This frame carries two blowers in a server and lifts out by hand; 100,000 a year. Sizes in mm from the first blower's axis at the chassis floor: x across, y rearward. The second axis is at (100, 6). Each 0.2 kg blower spans x −40.5 to 55.5, y −53 to 48, is 33 high, blows to −y and breathes through its underside, 6.3 up. From its axis and underside, 3.6 ear holes are at (−21.4, −42.1) and (42.7, 41.9), 12 up, the rear one a slot 4.4 long toward the front one; ledges 1.1 proud and 5 wide, tops 18 up, at (−33.6, −22.7), (−19.3, 39.8), (55.5, −31); and ledges 0.8 proud and 5 wide, tops 22 up, at (−40, 6.7) and (55.5, 0), which meet the frame's cheeks. Foam pads, 4 × 12 × 3, squeezed by 1, lift the blower. Pegs, diameter 5: (−46.4, 6.4), (168.4, 6.4). Inward catches: edges x −46 and 168, y −7.2, undersides 29.7 up. Leads run behind to the left front. Lid 43; shock 20 g; release 20 N; UL 94 V-0.

Hooks and latches must bend, so I mould the whole frame in PC-ABS V0. The 2 mm deck has two bays open to the rear for the air. Ribs below it form the feet, a skirt against blown air and a spine between the inlets.

Posts carry 3.4 mm pins for the ears. Their shoulders stop 0.3 mm below the ears, so the foam holds each blower up against three hooks. One post taking 39 N sees 27 MPa at its root.

Hooks 2.4 mm thick bend 1 mm past the ledges: 1.5 × 2.4 × 1 / 18.3² = 1.1% strain.

Each latch arm is 17.5 × 2.3 mm, and its barb ends at 29.5 mm, 0.2 mm under the catch. Release takes about 13 N. Guide bores of 6 mm open into 9 mm funnels to find the pegs. Two cable hooks at the back and a slit eye at the left front lead the wires. Windows under the hooks let the mould's core form their catches.

The model, in FreeCAD:

```python
"""Carrier."""

import math

import FreeCAD as App
import Part
from FreeCAD import Vector

DRAFT, RIB_DRAFT = 1, 0.5
WALL = 2
SCROLL_R, SCROLL_SHIFT = 40.5, 7.5  # a narrow arc about the axis runs into a wide one beside it
MOUTH_RIGHT = SCROLL_R + 2 * SCROLL_SHIFT
PLAY = 0.1
EAR_OUT = 6.7
EAR_TOP = 14
EAR_HOLE = 3.6
POST_D = 6
LEAD_IN = 0.6
LEDGE_TOP = 18
PARTING, DECK_TOP, RIB = 4, 6, 2.2
BLOWER_Z = DECK_TOP + 0.3  # the blowers float on foam, with room to pass under their hooks
BLOWERS = [Vector(0, 0, BLOWER_Z), Vector(100, 6, BLOWER_Z)]
FOAM, FOAM_AT, FOAM_SQUEEZE = (4, 12, 3), -4.7, 1  # a pad inside each hook
FOAM_Z, FOAM_PAN = BLOWER_Z + FOAM_SQUEEZE - FOAM[2], (-8.5, -2, -7.5, 7.5)  # the deck is sunk under each pad
FRONT, BACK, RAIL_Y, RAIL_Z = -53, 52, 63, (15, 24)
LEGS = [(14, 22), (66, 76), (102, 110)]  # under the rear rail
SPINE_X, CHEEK_TOP = 58.4, 28.5
DECK = [  # a frame with two bays that are open to the rear, so that the air has the full height under the blowers
    (-43.4, 11), (-43.4, -19), (-35, -31.5),  # carried on behind the left hook
    (-37, -44), (-37, FRONT), (160, FRONT), (160, -42),
    (172, -25), (172, -17),  # turned round, the module stands on a chassis peg with this web
    (165.4, -17), (165.4, 27), (151, 54), (112, 63.5), (102.3, 63.5), (102.3, 58), (123, 57.5), (136, 51), (139, 42), (147, 41), (157, 24),
    (154, 10), (147, -12), (138, -25), (118, -32), (92, -31), (78.5, -18), (69.5, -5), (62, 10), (64, 27), (79, 33.5), (92.5, 42.5), (86, 52.5),
    (75.7, 52.5), (75.7, RAIL_Y), (66, RAIL_Y), (66, BACK), (54, 47), (38.5, 46), (38.5, 38), (53.5, 33), (53.5, -4), (47, -20), (38, -30), (18, -38),
    (-8, -36), (-21.5, -24), (-30.5, -11), (-33, 0), (-32, 12), (-21, 27.5), (-7.5, 36.5), (-11, 44), (-5, 50), (6, 54), (21.7, 54), (21.7, RAIL_Y),
    (12, RAIL_Y), (-16, 51.5), (-29, 41), (-40, 17)]
RIBS = [  # from, to, top, bottom
    ((-37, -61.5), (-37, -48), 24, 1.5), ((-37, -54), (-37, -43), 40, PARTING), ((-37, -53), (-37, -47), 24, 0),  # left end wall
    ((-37, -44), (-34.5, -32), 29, PARTING),
    ((57.3, -52.2), (75.3, -52.2), 31, 0), ((57.3, -43.6), (75.3, -43.6), 30, 0),  # centre upright
    ((58.4, -53.3), (58.4, -42.5), 39, 0), ((74.2, -53.3), (74.2, -42.5), 36.5, 0),
    ((73.1, -43.6), (95.7, -43.6), 38, PARTING), ((94.6, -44.7), (94.6, -39), 38, PARTING),  # baffle
    ((75, -52.2), (97, -52.2), 7, PARTING),  # sill
    ((159.3, -53.3), (159.3, -47), 19, 0), ((159.3, -53.3), (159.3, -43), 19, PARTING), ((156.5, -44.1), (160.4, -44.1), 20.5, PARTING),  # right end wall
    ((-37, -48), (58.4, -48), PARTING, 0), ((74.2, -48), (159.3, -48), PARTING, 0),  # skirt that keeps the blown air from the inlets
    ((SPINE_X, -44), (SPINE_X, 34), PARTING, 0), ((SPINE_X, 33), (67.6, BACK), PARTING, 0), ((67.6, BACK - 1), (67.6, RAIL_Y), PARTING, 0),  # spine that parts the two inlets
    # three cheeks bear on the blowers, which thus take the squeeze on the tabs as struts
    ((-42.25, 3.6), (-41.3, 10.4), CHEEK_TOP, PARTING), ((57.2, -4), (58.1, 16), CHEEK_TOP, PARTING), ((156.2, 6), (165, 6), CHEEK_TOP, PARTING),
    ((156, -3.5), (163, -3.5), 33, PARTING),  # stop of the right latch; the left one stops on the blower
    ((-12, 51), (15, RAIL_Y), 12, PARTING), ((109, RAIL_Y), (148, 52), 12, PARTING),  # ribs from the rail to the rear hook and post
    ((LEGS[0][0], RAIL_Y), (LEGS[-1][1], RAIL_Y), RAIL_Z[1], 0), ((40, RAIL_Y), (58.5, RAIL_Y), 29.5, PARTING)]  # rear rail
UPRIGHT_R, BEVEL, BEVEL_ANGLE = 4, (135, 151, FRONT - 5, -48.5, DECK_TOP, 5), 72  # a bevelled recess in the front edge
RAIL_NOTCH = [(52, 24.5), (53.2, 24.5), (55.5, 30), (51.9, 30)]
RAIL_BOSS, RAIL_BOSS_TOP, FOOT, FOOT_D = (71, 59.5), 20.5, (SPINE_X, 2), 3.8
EYE, EYE_D, EYE_SLIT = (-37, -49.5, 35.5), 5.4, 2  # cable eye in the left end wall
CURLS, CURL_W, CURL_R, CURL_T, CURL_Y, CURL_Z, CURL_LIP = (32.5, 91.5), 19, 4.6, 2.1, 58.5, 35, 31  # cable hooks
HOOK_W, HOOK_T, HOOK_GAP, HOOK_TOP, HOOK_WINDOW = 7, 2.4, 1.2, 29, 2  # snap hooks for the blowers
HOOK_CATCH = BLOWER_Z + LEDGE_TOP
MIDDLE = 61
LATCH_X = 104.2
LATCH_Y = -7.2
LATCH_W = 17.5
ARM_T = 2.3
ARM_LEAN = 0.4
TAB_TOP = 39
TAB_L = 11
TAB_R = 4.5
TAB_CORNER = 1.2
DOT_X = 7.2
SHOE_L, SHOE_TOP, SHOE_SOLE, STUB_FROM, STUB_TOP = 14, 8.5, 7, 5, 16  # the frame round the chassis's catch
GUIDE, GUIDE_R, GUIDE_BORE, GUIDE_TOPS = (3.2, 13.6), 4.3, 6, (15, 27)  # tube for the chassis's 5 mm peg
FUNNEL_D, FUNNEL_H = 9, 3  # where the peg enters
BARB_X, BARB_Z, BARB_W = 4.3, (24.5, 29.5), 8


def on_scroll(angle):
    """A place on the scroll wall, with x pointing out of it."""
    shift = SCROLL_SHIFT if angle > 0 else 0
    turn = App.Placement(Vector(shift, 0, 0), App.Rotation(Vector(0, 0, 1), angle))
    return turn * App.Placement(Vector(SCROLL_R + shift, 0, 0), App.Rotation())


EARS = [on_scroll(angle) * App.Placement(Vector(EAR_OUT, 0, 0), App.Rotation()) for angle in (-117, 50)]
HOOKS = [on_scroll(-146), on_scroll(124), App.Placement(Vector(MOUTH_RIGHT, -31, 0), App.Rotation())]  # hold the blower in the carrier


def placed(shape, place):
    shape = shape.copy()
    shape.Placement = place * shape.Placement
    return shape


def nearest_edge(shape, point):
    return min(shape.Edges, key=lambda edge: edge.CenterOfMass.distanceToPoint(point))


def block(x0, x1, y0, y1, z0, z1, angle=RIB_DRAFT):
    """The outline at z0, drawn up or down to z1 with draft."""
    x, y, height = (x1 - x0) / 2, (y1 - y0) / 2, abs(z1 - z0)
    inset = height * math.tan(math.radians(angle))
    solid = Part.makeWedge(-x, 0, -y, inset - y, inset - x, x, height, y, y - inset, x - inset)
    solid = solid.rotated(Vector(0, 0, 0), Vector(1, 0, 0), 90 if z1 > z0 else -90)
    return solid.translated(Vector((x0 + x1) / 2, (y0 + y1) / 2, z0))


def peg(r, z0, z1, at=(0, 0), angle=RIB_DRAFT, seam=0):
    """A round peg from z0 to z1; its seam is best turned to where a neighbour hides it."""
    height = abs(z1 - z0)
    foot = Vector(at[0], at[1], min(z0, z1))
    if angle == 0:
        return Part.makeCylinder(r, height, foot)
    tip = r - height * math.tan(math.radians(angle))
    low, high = (r, tip) if z1 > z0 else (tip, r)
    return Part.makeCone(low, high, height, foot).rotated(foot, Vector(0, 0, 1), seam)


def prism(points, width, plane="XZ"):
    """A side profile, drawn out to both sides of its plane."""
    if plane == "XZ":
        corners, way = [Vector(x, -width / 2, z) for x, z in points], Vector(0, width, 0)
    else:
        corners, way = [Vector(-width / 2, y, z) for y, z in points], Vector(width, 0, 0)
    return Part.Face(Part.makePolygon(corners + corners[:1])).extrude(way)


def latch_side(inset, width):
    """The arm and its tab, filled and inset from their back."""
    top = TAB_TOP - inset
    side = prism([(inset, PARTING), (60, PARTING), (60, top), (inset + ARM_LEAN, top)], width)
    return side.makeFillet(TAB_R - inset, [nearest_edge(side, Vector(inset + ARM_LEAN, 0, top))])


def latch_width(x0, x1, z0, z1):
    return block(x0, x1, -LATCH_W / 2, LATCH_W / 2, z0, z1)


def latch_openings():
    """The shoe's window, and the guide's bore with its funnel."""
    funnel = Part.makeCone(FUNNEL_D / 2, GUIDE_BORE / 2, FUNNEL_H, Vector(*GUIDE, 0))
    bore = peg(GUIDE_BORE / 2, FUNNEL_H, GUIDE_TOPS[1], GUIDE, seam=90)
    return [latch_width(1, SHOE_L - WALL, 0, BARB_Z[1]), funnel, bore]


def grip_field(length, width):
    return Part.makeBox(length, width, 0.4, Vector(DOT_X - length / 2, -width / 2, TAB_TOP))


def latch_end():
    half, (x, y) = LATCH_W / 2 + WALL, GUIDE
    # grip ribs toward both sides of the tab, with a plain field between them
    grip = grip_field(4.6, LATCH_W - 3.5)
    grip = grip.cut(grip_field(2.8, LATCH_W - 5.3))
    grip = grip.cut(grip_field(4.6, LATCH_W - 8))

    arm = latch_side(0, 2 * half).cut(latch_side(ARM_T, 2 * half))
    arm = arm.common(latch_width(-1, TAB_L + 0.3, 0, TAB_TOP))
    corners = [nearest_edge(arm, Vector(TAB_L, side * LATCH_W / 2, TAB_TOP - ARM_T / 2)) for side in (-1, 1)]
    arm = arm.makeFillet(TAB_CORNER, corners)
    arm = arm.fuse(prism([(1, BARB_Z[0]), (ARM_T, BARB_Z[0]), (BARB_X, BARB_Z[1] - 0.6), (BARB_X, BARB_Z[1]), (1, BARB_Z[1])], BARB_W))
    arm = arm.fuse(grip)

    end = block(0, SHOE_L, -half, half, PARTING, 0)
    end = end.fuse(block(0, SHOE_L, -half, half, PARTING, SHOE_TOP))
    end = end.fuse(block(SHOE_L - WALL - 0.1, SHOE_L, STUB_FROM, half, PARTING, STUB_TOP))
    end = end.fuse(peg(FUNNEL_D / 2 + 0.9, PARTING, 0, GUIDE, seam=-90))
    end = end.fuse(peg(GUIDE_R, PARTING, GUIDE_TOPS[1], GUIDE, seam=176))
    end = end.cut(block(x - GUIDE_R - 1, x + GUIDE_R + 1, LATCH_W / 2, y, GUIDE_TOPS[1], GUIDE_TOPS[0]))  # the back half stays high
    for opening in latch_openings():
        end = end.cut(opening)
    sole = prism([(-1, 0), (SHOE_SOLE, 0), (0, PARTING), (-1, PARTING)], 2 * half)
    end = end.cut(sole.translated(Vector(0, -WALL - 0.5, 0)))
    return end.fuse(arm)


def both_ends(shape):
    left = shape.mirror(Vector(0, 0, 0), Vector(1, 0, 0))
    return [left.translated(Vector(MIDDLE - LATCH_X, LATCH_Y, 0)), shape.translated(Vector(MIDDLE + LATCH_X, LATCH_Y, 0))]


def curl_side(inset):
    """A cable hook, filled and inset from its outside."""
    r, lean = CURL_R - inset, 0.6
    corners = [
        Vector(-CURL_W, CURL_Y - r, CURL_Z),
        Vector(-CURL_W, CURL_Y - r - lean, PARTING),
        Vector(-CURL_W, CURL_Y + r + lean, PARTING),
        Vector(-CURL_W, CURL_Y + r, CURL_Z),
    ]
    arc = Part.Arc(corners[-1], Vector(-CURL_W, CURL_Y, CURL_Z + r), corners[0]).toShape()
    outline = Part.Wire(Part.makePolygon(corners).Edges + [arc])
    return Part.Face(outline).extrude(Vector(2 * CURL_W, 0, 0))


def curl_width():
    return block(-CURL_W / 2, CURL_W / 2, BACK, RAIL_Y + RIB, PARTING, CURL_Z + CURL_R + 1)


def cable_hook():
    below = [(BACK, 0), (RAIL_Y + RIB, 0), (RAIL_Y + RIB, RAIL_Z[0]), (CURL_Y, RAIL_Z[0]), (CURL_Y, CURL_LIP), (BACK, CURL_LIP)]
    return curl_side(0).cut(curl_side(CURL_T)).common(curl_width()).cut(prism(below, 2 * CURL_W, "YZ"))


def rail_windows():
    return [block(a[1], b[0], BACK + 1, RAIL_Y + 5, 0, RAIL_Z[0]) for a, b in zip(LEGS, LEGS[1:])]


def hook_window():
    return block(-HOOK_WINDOW, HOOK_GAP + 1, -HOOK_W / 2, HOOK_W / 2, PARTING, HOOK_CATCH)


def foam_seat():
    length, width, _ = FOAM
    return block(FOAM_AT - length / 2 - 0.3, 1 - HOOK_WINDOW, -width / 2 - 0.3, width / 2 + 0.3, DECK_TOP, FOAM_Z)


def snap_hook():
    root, back = HOOK_GAP + 0.3, HOOK_GAP + 0.3 + HOOK_T
    side = [(root, PARTING), (back, PARTING), (back - 0.9, HOOK_TOP), (back - 1.9, HOOK_TOP), (PLAY, HOOK_CATCH + 0.6), (PLAY, HOOK_CATCH), (HOOK_GAP, HOOK_CATCH)]
    hook = prism(side, HOOK_W + 1).common(block(-1, back + 1, -HOOK_W / 2, HOOK_W / 2, PARTING, HOOK_TOP))
    return hook.fuse(block(root, back, -HOOK_W / 2, HOOK_W / 2, PARTING, 0))  # its foot


SEATS = [App.Placement(blower - Vector(0, 0, BLOWER_Z), App.Rotation()) for blower in BLOWERS]
HOOK_PLACES = [seat * place for seat in SEATS for place in HOOKS]
POSTS = [tuple((seat * ear).Base)[:2] for seat in SEATS for ear in EARS]
POST_TOP = DECK_TOP + EAR_TOP - WALL


def post_cores():
    return [peg(POST_D / 2 - 1.3, PARTING, POST_TOP - WALL, at) for at in POSTS] + [peg(POST_D / 2 - 1.3, PARTING, RAIL_BOSS_TOP - WALL, RAIL_BOSS)]


def cable_eye(length):
    return Part.makeCylinder(EYE_D / 2, length, Vector(*EYE) - Vector(length / 2, 0, 0), Vector(1, 0, 0))


corners = [Vector(x, y, PARTING) for x, y in DECK]
carrier = Part.Face(Part.makePolygon(corners + corners[:1])).extrude(Vector(0, 0, DECK_TOP - PARTING))
for place in HOOK_PLACES:
    carrier = carrier.fuse(placed(block(*FOAM_PAN, PARTING, FOAM_Z - 1.3), place))
    carrier = carrier.cut(placed(foam_seat(), place))
for a, b, *ends in RIBS:
    way = Vector(*b) - Vector(*a)
    place = App.Placement(Vector(*a), App.Rotation(Vector(1, 0, 0), way))
    for z in ends:
        if z != PARTING:
            carrier = carrier.fuse(placed(block(0, way.Length, -RIB / 2, RIB / 2, PARTING, z), place))
carrier = carrier.makeFillet(UPRIGHT_R, [nearest_edge(carrier, Vector(58.4, FRONT, 39))])
for at in POSTS:
    carrier = carrier.fuse(peg(POST_D / 2, DECK_TOP, POST_TOP, at))
for at in POSTS:  # the pins in the ears
    carrier = carrier.fuse(peg(EAR_HOLE / 2 - PLAY, POST_TOP, POST_TOP + WALL, at, 0))
    carrier = carrier.fuse(peg(EAR_HOLE / 2 - PLAY, POST_TOP + WALL, POST_TOP + WALL + LEAD_IN, at, 45))
carrier = carrier.fuse(peg(POST_D / 2 + 0.3, DECK_TOP, RAIL_BOSS_TOP, RAIL_BOSS, seam=90))
carrier = carrier.fuse(peg(FOOT_D / 2, PARTING, 0, FOOT, DRAFT, seam=90))
for opening in [*post_cores(), *rail_windows(), *(placed(hook_window(), place) for place in HOOK_PLACES)]:
    carrier = carrier.cut(opening)
carrier = carrier.cut(prism(RAIL_NOTCH, 2 * RIB).translated(Vector(0, RAIL_Y, 0)))
carrier = carrier.cut(cable_eye(2 * RIB))
carrier = carrier.cut(block(*BEVEL, BEVEL_ANGLE))
carrier = carrier.cut(block(-RIB, RIB, -EYE_SLIT / 2, EYE_SLIT / 2, 6, 0).translated(Vector(*EYE)))
for part in [*(placed(snap_hook(), place) for place in HOOK_PLACES), *(cable_hook().translated(Vector(x, 0, 0)) for x in CURLS), *both_ends(latch_end())]:
    carrier = carrier.fuse(part)

result = carrier.removeSplitter()
Part.show(result)
```
